We need the part that closes the fan end of a 370 W motor and carries the rear bearing. Positions count rearward from the frame's end face.

- Frame: bore 109 H7, face 116 mm across, four M5 nuts on a 126 mm circle at top, bottom and sides.
- Bearing 6202, 35 × 11 mm, from 2 to 13 mm. It must slide as the shaft warms. A wave washer fills the next 2 mm and presses with up to 90 N.
- Lip seal 15 × 28 × 5, fitted from inside, ending at 21 mm.
- Cowl, 138 mm inside: four radial M4 screws at 11.5 mm, each 6° clockwise of a frame screw, seen from the fan.

The shaft's side load puts 76 N across this bearing. The air gap is only 0.3 mm. Stay 3 mm clear of the winding, a ring 62 to 97 mm across that ends at −2 mm. The fan's hub starts at 24 mm. The motor is hosed down in dusty rooms. 50,000 a year.

Bearing, seal, frame and cowl all meet in this part, so I die-cast it in A380 and machine only the fits and threads. Register, bearing seat and seal seat are turned in one chucking, because an offset between the first two eats into the 0.3 mm air gap.

The bearing seat is plain, so the outer ring can slide. It ends in a step at 15 mm for the wave washer. Behind it the seal enters over a lead-in and stops against a 1.5 mm shoulder.

The 3 mm end wall lies at 15 to 18 mm, clear of the winding. The bearing's 76 N therefore acts 9 mm in front of the wall's middle, and eight ribs tie the hub to wall and rim against tipping.

Four lugs take the M5 screws lengthwise and the cowl's M4 screws across. They are 16.5 mm long, to put metal round the M4 threads at 11.5 mm. The 6° offset leaves about 1.7 mm between thread and screw hole.

The part in FreeCAD (millimetres):

```python
"""Rear shield. Z = 0 is the frame's end face, and Z points rearward; places named _AT count from the motor's mounting flange, 154 mm in front of that face."""

import FreeCAD as App
import Part
from FreeCAD import Vector
from math import cos, radians, sin, tan

DRAFT, CORE_DRAFT = 1.5, 3
FRAME_AT, FRAME_L, BARREL_R = 30, 124, 58
TIE_R = 63
TIE_HOLE = 5.5
REAR_REGISTER = 109
REGISTER_L = 3.5
REGISTER_PLAY = 0.02
REAR_AT = FRAME_AT + FRAME_L
BEARING_D = 35
BEARING_W = 11
SEAL_D = 28
REAR_BEARING_AT = 156
HUB_D = 43
WAVE_ROOM = 2
REAR_LUG_T, REAR_DEPTH, REAR_HUB_END = 16.5, 21, -1
SEAL_LEAD, SEAL_STOP_D, SEAL_STOP_T = (0.3, 0.8), 25, 1.5  # the seal goes in over a lead-in and against a shoulder
WAVE_SEAT = REAR_BEARING_AT + BEARING_W + WAVE_ROOM - REAR_AT
COWL_D = 140
COWL_T = 1
COWL_SCREW_AT = 165.5
COWL_SCREW_TURN = -6
COWL_SCREW_DEPTH = 6.5
COWL_SEAT_R = COWL_D / 2 - COWL_T

ORIGIN, Z_AXIS = Vector(0, 0, 0), Vector(0, 0, 1)


def turned(points, round_at=(), radius=1):
    """A body of revolution about Z from (r, z) corners; those in round_at are rounded."""
    corners = [Vector(r, 0, z) for r, z in points]
    edges, ends = [], []
    for k, corner in enumerate(corners):
        start = end = corner
        if k in round_at:
            back = (corners[k - 1] - corner).normalize()
            ahead = (corners[(k + 1) % len(corners)] - corner).normalize()
            half = back.getAngle(ahead) / 2
            start = corner + back * (radius / tan(half))
            end = corner + ahead * (radius / tan(half))
            middle = corner + (back + ahead).normalize() * (radius / sin(half) - radius)
            edges.append(Part.Arc(start, middle, end).toShape())
        ends.append((start, end))
    for k in range(len(ends)):
        edges.append(Part.LineSegment(ends[k - 1][1], ends[k][0]).toShape())
    section = Part.Face(Part.Wire(Part.sortEdges(edges)[0]))
    return section.revolve(ORIGIN, Z_AXIS, 360)


def drafted(length, width, height, taper):
    """A block centred on Z that stands on z = 0 and narrows upward by the taper angle."""
    x, y, inset = length / 2, width / 2, height * tan(radians(taper))
    block = Part.makeWedge(-x, 0, -y, inset - y, inset - x, x, height, y, y - inset, x - inset)
    return block.rotated(ORIGIN, Vector(1, 0, 0), 90)


def around(shape, count):
    """Copies of a shape, evenly spaced about Z."""
    return [shape.rotated(ORIGIN, Z_AXIS, k * 360 / count) for k in range(count)]


def radial(angle, r, z=0):
    """A placement at radius r that looks outward."""
    way = Vector(cos(radians(angle)), sin(radians(angle)), 0)
    return App.Placement(way * r + Vector(0, 0, z), App.Rotation(Z_AXIS, way))


def tapped(d, pitch, depth):
    """The room of a blind thread below z = 0: drilled two pitches deeper, and ending in the drill's point."""
    r, floor = (d - pitch) / 2, -depth - 2 * pitch
    return turned([(0, 0), (d / 2, 0), (d / 2, -depth), (r, -depth), (r, floor), (0, floor - r * tan(radians(31)))])


def seal_seat(mouth, floor):
    """The (r, z) corners of a seal's bore: lead-in, seat and shoulder."""
    return [(SEAL_D / 2 + SEAL_LEAD[0], mouth), (SEAL_D / 2, mouth + SEAL_LEAD[1]), (SEAL_D / 2, floor), (SEAL_STOP_D / 2, floor)]


COWL_HOLES = [radial(a + COWL_SCREW_TURN, COWL_SEAT_R, COWL_SCREW_AT - REAR_AT) for a in (0, 90, 180, 270)]
machined = True

hub, seat, register, top = HUB_D / 2, BEARING_D / 2, (REAR_REGISTER - REGISTER_PLAY) / 2, REAR_DEPTH + SEAL_STOP_T
shield = turned([(SEAL_STOP_D / 2, top), (hub - 3.5, top), (hub + 2, REAR_DEPTH - 3), (47, REAR_DEPTH - 3), (register, 10), (register + 0.4, 4),
                 (BARREL_R - 0.3, 3.5), (BARREL_R, 0), (register, 0),
                 (register, 0.4 - REGISTER_L), (register - 0.4, -REGISTER_L), (register - 2.7, -REGISTER_L), (register - 3.3, 9), (45.5, REAR_DEPTH - 6),
                 (hub + 1, REAR_DEPTH - 6), (hub, REAR_HUB_END), (seat + 0.5, REAR_HUB_END), (seat, REAR_HUB_END + 0.5), (seat, WAVE_SEAT),
                 *seal_seat(WAVE_SEAT, REAR_DEPTH)], round_at=(1, 2, 3, 4, 5, 6, 12, 13, 14), radius=1.2)

rib = drafted(32, 2, 10, -CORE_DRAFT).translated(Vector(37, 0, 6))
rib = rib.common(turned([(0, 0), (53, 0), (53, 9), (46, REAR_DEPTH - 4), (0, REAR_DEPTH - 4)]))
shield = shield.multiFuse(around(rib, 8)).removeSplitter()

# Long lugs grow out of the wall, and take the shield's screws along them and the cowl's screws across
lug = drafted(22, 16.4, REAR_LUG_T, DRAFT).translated(Vector(60, -3.2, 0))
lug = lug.common(turned([(register - 1, 0), (COWL_SEAT_R - 0.12, 0), (COWL_SEAT_R - 0.28, REAR_LUG_T - 0.5), (COWL_SEAT_R - 0.8, REAR_LUG_T),
                         (BARREL_R, REAR_LUG_T), (BARREL_R - 0.4, 5.5), (register - 1, 5.5)], round_at=(5,), radius=1))
shield = shield.multiFuse(around(lug, 4)).removeSplitter()

webs = []  # two webs brace each lug
for y in (2.5, -9):
    webs += around(drafted(6.5, 3, 5.5, DRAFT).translated(Vector(55.5, y, 5)), 4)
shield = shield.multiFuse(webs).removeSplitter()

tie_hole = Part.makeCone(TIE_HOLE / 2 + 0.4, TIE_HOLE / 2 - 0.05, REAR_LUG_T, Vector(TIE_R, 0, 0))
shield = shield.cut(around(tie_hole, 4))
if machined:
    thread = tapped(4, 0.7, COWL_SCREW_DEPTH)
    shield = shield.cut([thread.transformed(hole.toMatrix()) for hole in COWL_HOLES])

result = shield
Part.show(result)
```
